Removable front of an outdoor charger's oval head. Datum: oval centre, z from the head's back.

- Tub rim, z 96: half circles 152 apart, flat at y −223; groove R142, 4.1 × 5, 4 mm cord; eight M4 inserts on R149, every 60°.
- Snap-on trim: slots 12 wide, z 96 to 99, at (±156, 0), (±135, ±154); hides all outside R116.
- Window 115 × 72 × 3 at y 126, flush at z 135. Display 105.5 × 67.2 × 4 behind, view 98 × 57, four M3 at (±66, ±25) from its centre.
- Light ring 160/130 at y −76, on z 121. Board: front z 114, 24 LEDs on R73.5, screws (±61, ±66) from its centre.
- Card reader: front z 124, screws at x −61 and 29, y 31 and 65.
- Socket flange, 129 across, stays on the tub; its foam presses at R65 to 69, z 118.
- Radio passes; IP54, IK10, −35 to +55 °C; 20,000 a year.

Radio and card reader rule out metal. Flame-retardant polycarbonate takes blows in the cold, and one moulding locates every unit on the front.

Walls are 3 mm. At the rim a 2.1 tongue leaves the cord 2.9, a 28 % squeeze. The screw holes lie outside it, so they need no seals. From the raised face the wall slopes back under the trim, and six ramped barbs catch the trim's slots.

The ring's recess has 24 slots, 14 × 7, for the LEDs, and a 130 opening that clears the socket's flange by 0.5 a side. A rounded rear edge leads the flange in. The floor between slots and opening gives the foam its land.

The window lies in a rebate with about 0.5 of play a side, and short ribs locate the display. Behind the card field, 1.8 mm ribs run between the reader's bosses and stiffen the face. All features draw front to back, mostly with 1° draft, so no side cores are needed.

The part in CadQuery (millimetres):

```python
"""Front cover."""

from math import cos, radians, sin, tan
import cadquery as cq


def polar(radius, angle, x=0, y=0):
    return x + radius * cos(radians(angle)), y + radius * sin(radians(angle))


def corners(dx, dy, y=0):
    return [(sx * dx, y + sy * dy) for sy in (-1, 1) for sx in (-1, 1)]


HEAD_R, HEAD_STRAIGHT, HEAD_H, HEAD_DEPTH = 157.5, 152, 460, 135
ARC_Y = HEAD_STRAIGHT / 2
CHIN_Y = ARC_Y + HEAD_R - HEAD_H  # the oval is cut flat at the bottom
WALL = 3
DRAFT = 1
BORE_DRAFT = 0.6
FACE_R, SEAM, LEDGE_Z = 115.5, 0.5, 129.5
FACE_BACK = HEAD_DEPTH - WALL
FACE_RIB_Z = FACE_BACK - 5
LEDGE_R, COVER_KNEE_R, COVER_KNEE_Z, COVER_FOOT_R = 120, 141.5, 115, 142.5  # the cover's bevel under the trim
SPLIT_Z = 96
FLANGE_R, FLANGE_CHIN_Y = 154, CHIN_Y + 3.5
GROOVE_R = 142
TONGUE_H = 2.1
FOAM_GAP = 1.4
SCREW_R = 149
COVER_SCREWS = [polar(SCREW_R, s * a, y=s * ARC_Y) for s in (-1, 1) for a in (0, 60, 120, 180)]
BARBS = [(0, 0), (0, 180), (ARC_Y, 30), (ARC_Y, 150), (-ARC_Y, -30), (-ARC_Y, -150)]  # centre and angle
BARB_R, BARB_W = 155.6, 10
WALL_RIBS = [(s * ARC_Y, s * a) for s in (-1, 1) for a in range(30, 151, 20)]
BEVEL_RIBS = WALL_RIBS + [(y, a) for y in (-ARC_Y, -25, 25, ARC_Y) for a in (0, 180)]
RIB_T = 1.8
ROOT_R = 0.7
SMALL_BOSS = 6.4
SMALL_PILOT = 2.3
PILOT_DEPTH = 9.2
READER_Y = 48
READER_Z = 124
READER_OFFSET = 16
READER_SCREWS = [(READER_OFFSET + x, y) for x, y in corners(45, 17)]
DISPLAY_Y, WINDOW, WINDOW_R, APERTURE = 126, (115, 72), 5, (98, 57)
DISPLAY = (105.5, 67.2, 4)  # 4.3 inch module
DISPLAY_SEAT = FACE_BACK - WALL
DISPLAY_BACK = DISPLAY_SEAT - FOAM_GAP - DISPLAY[2]
DISPLAY_POSTS = corners(66, 25)
SOCKET_Y = -ARC_Y
RING_R = 80
RING_INNER_R = 65
RECESS_Z, RING_BOARD_Z, LED_R, LED_SLOT, LED_STEP = 121, 114, 73.5, (14, 7), 15  # each LED lights 35 of the ring, at a pitch of 19
RING_SCREWS = corners(61, 66)  # outside the ring, where they cast no shadow
LEDS = 360 // LED_STEP


def rounded(size, radius=0):
    sketch = cq.Sketch().rect(*size)
    return sketch.vertices().fillet(radius).reset() if radius else sketch


def grown(size, margin):
    return size[0] + 2 * margin, size[1] + 2 * margin


def profile(points):
    """A polygon; a third number rounds that corner."""
    outline = cq.Wire.makePolygon([cq.Vector(p[0], p[1]) for p in points], close=True)
    sketch = cq.Sketch().face(outline)
    for x, y, radius in (p for p in points if len(p) == 3):
        sketch = sketch.reset().vertices(cq.selectors.NearestToPointSelector((x, y, 0))).fillet(radius)
    return sketch.reset()


def post(d, z0, z1, at, draft=DRAFT):
    """Round bosses or holes, d across at z0, narrowing toward z1."""
    height = abs(z1 - z0)
    radii = [d / 2, d / 2 - height * tan(radians(draft))]
    cone = cq.Solid.makeCone(*(radii if z1 > z0 else radii[::-1]), height)
    return (
        cq.Workplane("XY", origin=(0, 0, min(z0, z1)))
        .pushPoints(at)
        .eachpoint(lambda loc: cone.moved(loc), True)
    )


def pad(size, z0, z1, at=(0, 0), radius=0):
    """A rectangular pad, rib or pocket of that size at z0, narrowing down to z1."""
    height = z0 - z1
    inset = height * tan(radians(DRAFT))
    foot = rounded(size, radius)
    tip = rounded(grown(size, -inset), radius - inset if radius else 0)
    return (
        cq.Workplane("XY")
        .placeSketch(foot, tip.moved(cq.Location((0, 0, height))))
        .loft(ruled=True)
        .rotate((0, 0, 0), (1, 0, 0), 180)
        .translate((*at, z0))
    )


def blend_roots(body, z, radius=ROOT_R):
    """Rounds the foot of all that stands on that level."""
    floors = sorted(
        body.faces("|Z").filter(lambda f: abs(f.Center().z - z) < 0.01).vals(),
        key=lambda f: f.Area(),
    )
    edges = [edge for floor in floors[:-1] for edge in floor.Edges()]
    edges += [edge for wire in floors[-1].innerWires() for edge in wire.Edges()]
    edges.sort(key=lambda edge: [round(v, 3) for v in edge.positionAt(0.5).toTuple()])
    return body.newObject(edges).fillet(radius)


def round_oval(feature, places):
    """Copies at a centre of the oval and an angle."""
    return cq.Workplane("XY").newObject(
        [feature.val().moved(cq.Location((0, y, 0), (0, 0, 1), a)) for y, a in places]
    )


def screw_bosses(body, at, root, top, d=SMALL_BOSS, pilot=SMALL_PILOT, depth=PILOT_DEPTH):
    body = body.union(post(d, top, root, at, -DRAFT))
    return body.cut(post(pilot + 0.1, top, top + depth, at, BORE_DRAFT))


def oval(points):
    """An outline of radius and z carried round the head: two half turns and two straights."""
    section = cq.Workplane("XZ", origin=(0, ARC_Y, 0)).placeSketch(profile(points))
    half = section.revolve(180, (0, 0, 0), (0, 1, 0)).union(section.extrude(HEAD_STRAIGHT))
    return half.union(half.rotate((0, 0, 0), (0, 0, 1), 180))


top, tongue, ledge_back, recess_back = SPLIT_Z + WALL, SPLIT_Z - TONGUE_H, LEDGE_Z - WALL, RECESS_Z - WALL
section = [(0, HEAD_DEPTH), (FACE_R, HEAD_DEPTH, 1.5), (FACE_R + 0.2, LEDGE_Z, ROOT_R),
           (LEDGE_R, LEDGE_Z, 4), (COVER_KNEE_R, COVER_KNEE_Z, 5), (COVER_FOOT_R, top, 1), (FLANGE_R, top), (FLANGE_R, SPLIT_Z),
           (GROOVE_R + 0.9, SPLIT_Z, ROOT_R), (GROOVE_R + 0.7, tongue, 0.4), (GROOVE_R - 0.7, tongue, 0.4), (GROOVE_R - 0.9, SPLIT_Z, ROOT_R),
           (COVER_FOOT_R - WALL, SPLIT_Z), (COVER_KNEE_R - WALL, COVER_KNEE_Z - 1.6, 2), (LEDGE_R - 1, ledge_back, 2),
           (FACE_R - WALL + 0.3, ledge_back, 2), (FACE_R - WALL + 0.1, FACE_BACK, 1), (0, FACE_BACK)]
ring, screen, collar = [(0, SOCKET_Y)], (0, DISPLAY_Y), RING_R + 0.3
ring_screws = [(x, y + SOCKET_Y) for x, y in RING_SCREWS]
reader_bosses = [(-x, y + READER_Y) for x, y in READER_SCREWS]
(near, low), (far, high) = ((abs(x), y) for x, y in (reader_bosses[0], reader_bosses[-1]))

ramp = [(FLANGE_R - 1, SPLIT_Z), (BARB_R, SPLIT_Z), (BARB_R, SPLIT_Z + 0.5), (FLANGE_R - 0.2, top), (FLANGE_R - 1, top)]
barb = cq.Workplane("XZ").polyline(ramp).close().extrude(BARB_W / 2, both=True)

chin = (
    cq.Workplane("XY")
    .box(2 * HEAD_R, 20, HEAD_DEPTH, centered=(True, False, False))
    .translate((0, FLANGE_CHIN_Y - 20, 0))
)
part = oval(section).cut(chin).union(round_oval(barb, BARBS))
part = part.cut(
    cq.Workplane("XY", origin=(0, 0, SPLIT_Z)).pushPoints(COVER_SCREWS).circle(4.8 / 2).extrude(WALL)
)

# Behind the face: the recess's collar, the display's seat, bosses, and a grid of ribs against blows on the card field
part = part.union(post(2 * (collar + WALL), FACE_BACK, recess_back, ring).faces("<Z").edges().fillet(WALL))
part = part.union(pad(grown(WINDOW, 2.5), FACE_BACK, DISPLAY_SEAT, screen, WINDOW_R + 2.5))
for s in (-1, 1):
    for x, end in ((near, DISPLAY_Y - WINDOW[1] / 2 - 1), (far, high + 10)):
        part = part.union(pad((RIB_T, end - SOCKET_Y), FACE_BACK, FACE_RIB_Z, (s * x, (end + SOCKET_Y) / 2)))
for y in (low, high):
    part = part.union(pad((2 * (far + 10), RIB_T), FACE_BACK, FACE_RIB_Z, (0, y)))
part = screw_bosses(part, [(x, y + DISPLAY_Y) for x, y in DISPLAY_POSTS], FACE_BACK, DISPLAY_BACK, 7.6, 3.9, 8.2)
part = screw_bosses(part, reader_bosses, FACE_BACK, READER_Z, depth=8.6)
part = screw_bosses(part, ring_screws, FACE_BACK, RING_BOARD_Z, depth=FACE_BACK - RING_BOARD_Z)
part = blend_roots(part, FACE_BACK)

# Ribs under the bevel; they thin away from the face
rib_root = ledge_back + 1
rib_tip = RIB_T / 2 - (rib_root - top) * tan(radians(BORE_DRAFT))
gusset = (
    cq.Workplane("XZ")
    .polyline([(FACE_R, rib_root), (LEDGE_R - 0.5, rib_root), (COVER_KNEE_R - WALL / 2, COVER_KNEE_Z - 1),
               (COVER_FOOT_R - 2, top), (FACE_R, ledge_back)])
    .close()
    .extrude(RIB_T, both=True)
    .intersect(
        cq.Workplane("YZ")
        .polyline([(RIB_T / 2, rib_root), (rib_tip, top), (-rib_tip, top), (-RIB_T / 2, rib_root)])
        .close()
        .extrude(HEAD_R, both=True)
    )
)
part = part.union(round_oval(gusset, BEVEL_RIBS))

# Recess for the light ring, open in the middle for the socket
led_slot = cq.Workplane("XY").slot2D(*LED_SLOT, 90).extrude(WALL).val()
led_slots = (
    cq.Workplane("XY", origin=(0, SOCKET_Y, recess_back))
    .polarArray(LED_R, 0, 360, LEDS)
    .eachpoint(lambda loc: led_slot.moved(loc), True)
)
recess = (
    post(2 * collar, HEAD_DEPTH, RECESS_Z, ring)
    .faces("<Z").edges().fillet(ROOT_R)
    .union(post(2 * RING_INNER_R, RECESS_Z, recess_back, ring, -DRAFT))
    .union(led_slots)
)
part = part.cut(recess)
part = (
    part.edges("%CIRCLE")
    .filter(lambda e: abs(e.Center().z - recess_back) < 0.01 and abs(e.radius() - RING_INNER_R) < 1)
    .fillet(ROOT_R)  # leads the socket in as the cover closes
)

# Rebate for the window, and the ribs that locate the display
rebate = pad(grown(WINDOW, SEAM), HEAD_DEPTH, FACE_BACK, screen, WINDOW_R + SEAM)
part = part.cut(rebate.faces("<Z").edges().fillet(0.4))
part = part.cut(pad(APERTURE, FACE_BACK, DISPLAY_SEAT, screen, 1))
for s in (-1, 1):
    part = part.union(pad((1.6, 30), DISPLAY_SEAT, DISPLAY_BACK + 1, (s * (DISPLAY[0] / 2 + 1), DISPLAY_Y)))
    for x in (-35, 35):
        part = part.union(pad((16, 1.6), DISPLAY_SEAT, DISPLAY_BACK + 1, (x, DISPLAY_Y + s * (DISPLAY[1] / 2 + 1))))

result = part
```
